This part joins a wrist reducer to the arm's next link, outdoors, at up to 54 N m. Twenty a year. Datum: the reducer's output face, z toward the link.

- Reducer: twelve M3 threads on a 40 mm circle, the first at 15°; a centring recess 29 mm across, 3 deep; behind it, from z = -3.5, a 19 mm bore that spins fast.
- A wire tube, 14 mm outside and 12 inside, starts at z = 0, runs to -z and must be held true.
- Link: a 79.94 mm spigot, bored 68 mm, from its shoulder at z = 15 to z = 4; eight radial M3 threads at z = 8.5, the first at 22.5°; a 3 mm dowel at radius 37, 0°, standing 3 out of its end. A 2 mm foam ring on the shoulder closes to 1.4.
- A V-ring for an 80 mm seat, 6 wide as fitted, runs on the housing's end at z = -4.

Stay within 90 mm diameter.

Everything here shares one axis, so I turn it from aluminium 6061-T6 and drill the holes afterwards. A 4 mm disc takes twelve screws; 54 N m on a 20 mm radius is 225 N each.

The skirt is 88 mm outside and 80 inside. It ends at z = 13.6, which leaves the foam its 1.4 mm. Eight countersunk screws go through its 4 mm wall, at 169 N each, with their heads flush. A 3.02 mm hole takes the dowel and clocks the link.

On the reducer's side, a step at z = 2 with an 80 mm seat gives the V-ring its 6 mm. A 28.94 mm pilot, 2.5 high, centres the part. A 17 mm boss goes 16 mm into the reducer and holds the wire tube in a 14.04 mm socket, with 1 mm to the spinning bore. The 12 mm hole through the disc matches the tube's, so wires meet no step.

The model, in build123d:

```python
"""Small output flange. The reducer's output face is at z = -55 here, and the link lies toward -z."""

from types import SimpleNamespace as Sizes
from build123d import *

DOWN = (Align.CENTER, Align.CENTER, Align.MAX)
CUT = Mode.SUBTRACT
FLIP = Rot(180, 0, 0)
CLEAR = {2: 2.4, 3: 3.4, 4: 4.5, 5: 5.5, 6: 6.6, 8: 9}
SUNK_HEAD = 2.24  # ISO 10642 head, in diameters
LEAD_IN = 0.5  # chamfer of bores, spigots and shaft ends
SLIP = 0.06  # play of a spigot or a bonded seat
TIGHT = 0.02  # play of the link's dowel in its reamed hole


def circle_of(pcd, count, z=0, start=0):
    return [Rot(0, 0, start + 360 * k / count) * Pos(pcd / 2, 0, z) for k in range(count)]


def round_the_rim(d, count, z, start=None):
    """Places on a cylinder, each facing outward."""
    return [place * Rot(0, 90, 0) for place in circle_of(d, count, z, 180 / count if start is None else start)]


def turned_over(places):
    return [place * FLIP for place in places]


def holes(places, d, depth):
    with Locations(*places):
        Cylinder(d / 2, depth, align=DOWN, mode=CUT)


def sunk_holes(places, m, depth):
    holes(places, CLEAR[m], depth)
    with Locations(*[place * Pos(0, 0, 0.2) for place in places]):
        Cone(CLEAR[m] / 2 - 0.1, SUNK_HEAD * m / 2 + 0.2, (SUNK_HEAD * m - CLEAR[m]) / 2 + 0.3, align=DOWN, mode=CUT)


def outline(points, radius=0, plane=Plane.XY):
    """A sketch through these corners, rounded by radius."""
    with BuildSketch() as sketch:
        Polygon(*(points if area(points) > 0 else points[::-1]), align=None)
        if radius:
            fillet(sketch.vertices(), radius)
    return plane * sketch.sketch


def area(points):
    return sum(a[0] * b[1] - a[1] * b[0] for a, b in zip(points, points[1:] + points[:1])) / 2


def steps(*rows):
    """The corners (diameter, z) of a stepped round face, from rows (diameter, from, to)."""
    return [corner for d, z0, z1 in rows for corner in ((d, z0), (d, z1))]


def profile(outside, inside=None, edge=LEAD_IN):
    """The half section (radius, z) of a round piece, its square outer corners chamfered."""
    inside = inside or [(0, outside[0][1]), (0, outside[-1][1])]
    corners, out = [Vector(d / 2, z) for d, z in outside + inside[::-1]], []
    for before, here, after in zip(corners[-1:] + corners, corners, corners[1:] + corners[:1]):
        a, b = here - before, after - here
        if edge and here.X and a.normalized().cross(b.normalized()).Z > 0.99 and min(a.length, b.length) >= 2.9 * edge:
            out += [here - a.normalized() * edge, here + b.normalized() * edge]
        else:
            out.append(here)
    return [(round(p.X, 4), round(p.Y, 4)) for p in out]


def spin(section, mode=Mode.ADD):
    revolve(outline(section, plane=Plane.XZ), Axis.Z, mode=mode)


SHOULDER_OFFSET = 176
ELBOW_OFFSET = 128
RATIO = 100
JOINT_SCREWS, REDUCER_SCREWS = 8, 12  # round a spigot, and on each of a reducer's circles
GASKET_SEAT = 1.4
EFFICIENCY = 0.75  # of a reducer
LARGE = Sizes(name="Large", d=149, neck=145, top=92, rim=68, face=76, disc=6, skirt=138, skirt_h=17, edge=10, spigot=138, spigot_h=17, neck_bore=122, neck_m=5, neck_edge=10,
              frame=32, flange=142, flange_t=11, pcd=132, m=5, body=115, depth=26, rise=25, output=97, output_pcd=72, bore=36, stub=45, ring=14, mean=281,  # reducer
              motor=85, stack=40, wound=51, gap=63, rotor_bore=51, torque=4, peak=330, speed=120, spring=(0.65, 1.65, 0.9, 560), grams=(3000, 900, 170, 760, 260))  # motor
MEDIUM = Sizes(name="Medium", d=120, neck=110, top=72, rim=52, face=64, disc=5, skirt=110, skirt_h=13, edge=8, spigot=100, spigot_h=30, neck_bore=86, neck_m=4, neck_edge=15,
               frame=25, flange=110, flange_t=9, pcd=102, m=4, body=90, depth=22, rise=21, output=76, output_pcd=57, bore=29, stub=38, ring=12, mean=140,  # reducer
               motor=70, stack=26, wound=36, gap=51, rotor_bore=40, torque=1.8, peak=150, speed=180, spring=(0.45, 1.45, 0.9, 260), grams=(1370, 420, 105, 370, 115))  # motor
SMALL = Sizes(name="Small", d=90, neck=86, top=60, rim=42, face=55, disc=4, skirt=80, skirt_h=11, edge=6.5, spigot=80, spigot_h=11, neck_bore=68, neck_m=3, neck_edge=6.5,
              frame=17, flange=80, flange_t=7, pcd=74, m=3, body=66, depth=16, rise=20, output=54, output_pcd=40, bore=19, stub=25, ring=10, mean=51,  # reducer
              motor=50, stack=14, wound=22, gap=35, rotor_bore=26, torque=0.42, peak=54, speed=180, spring=(0.35, 1.1, 0.6, 85), grams=(540, 200, 45, 112, 35))  # motor
ELBOW = Sizes(d=MEDIUM.d, neck=90, rim=42, spigot=SMALL.spigot, spigot_h=24, neck_bore=SMALL.neck_bore, neck_m=4, neck_edge=12, bore=96)
WINCH = Sizes(**{**vars(LARGE), "name": "Winch", "stack": 23, "wound": 34, "torque": 2.4, "grams": (*LARGE.grams[:3], 460, 150)})
BELL_WALL = 4
WINDING_AT = 4
END_WALL = 10
PIN = (3, 8)
WIRE_TUBE = 14
WIRE_TUBE_BORE = 12
SPRING_ROOM = 1.1
PILOT_H, TUBE_BOSS = 3, (17, 16)
SEAL_T = 2
SEAL_SEAT = 10
SEAL_GAP = 6
for j in (LARGE, MEDIUM, SMALL, WINCH):
    j.gear = "Large" if j is WINCH else j.name
    j.rated = min(j.mean, round(j.torque * RATIO * EFFICIENCY))
    j.seat = j.rise - j.face  # the reducer's flange lies here
    j.rear = j.seat + j.depth
    j.cup_h = WINDING_AT + j.wound + 1 + END_WALL
    j.back = j.rear + j.cup_h
    j.stack_at = WINDING_AT + (j.wound - j.stack) / 2
    j.cup_d, j.cup_pcd = j.motor + 15, j.motor + 8
    j.pilot, j.bell = j.bore + 10, j.stub + 2 * BELL_WALL
    j.end = SEAL_GAP - SEAL_T - j.face
    j.shim = round(SPRING_ROOM - j.spring[2], 1)
    j.shoulder = j.d / 2 + 1
    j.cooled = j in (LARGE, MEDIUM)
LARGE.shoulder, ELBOW.shoulder = SHOULDER_OFFSET - LARGE.face - LARGE.disc - LARGE.skirt_h, ELBOW.d / 2 + 5
ELBOW.end = MEDIUM.face + MEDIUM.disc + MEDIUM.skirt_h - ELBOW_OFFSET
LARGE.dowel_at, MEDIUM.dowel_at, SMALL.dowel_at = ((j.skirt + bore) / 4 for j, bore in ((LARGE, LARGE.neck_bore), (MEDIUM, ELBOW.bore), (SMALL, SMALL.neck_bore)))


def skirt_places(j, d):
    return round_the_rim(d, JOINT_SCREWS, j.edge - j.face - j.disc - j.skirt_h)


def clocking_place(j):
    """On the floor of an output flange, facing the link that it carries."""
    return Pos(j.dowel_at, 0, -j.face - j.disc) * FLIP


def output_places(j, z):
    return turned_over(circle_of(j.output_pcd, REDUCER_SCREWS, z, 180 / REDUCER_SCREWS))


def flange_top(j):
    """Seat of the seal, pilot, and the boss that holds the wire tube."""
    top, pilot = -j.face, PILOT_H - 0.5 - j.face
    return steps((j.d - SEAL_SEAT, top - SEAL_T, top), (j.pilot - SLIP, top, pilot), (TUBE_BOSS[0], pilot, top + TUBE_BOSS[1]))


def tube_socket(j):
    return steps((WIRE_TUBE_BORE, -j.face - j.disc, -j.face), (WIRE_TUBE + 0.04, -j.face, TUBE_BOSS[1] - j.face))


def output_flange_profile(j):
    floor = -j.face - j.disc
    edge = floor - j.skirt_h + GASKET_SEAT
    return profile(steps((j.d - 2, edge, -j.face - SEAL_T)) + flange_top(j), steps((j.skirt, edge, floor)) + tube_socket(j))


j = SMALL

with BuildPart() as flange:
    spin(output_flange_profile(j))
    holes(output_places(j, -j.face - j.disc), CLEAR[j.m], j.disc)
    sunk_holes(skirt_places(j, j.d - 2), j.m, (j.d - j.skirt) / 2)
    holes([clocking_place(j)], PIN[0] + TIGHT, j.disc)

result = flange.part
```
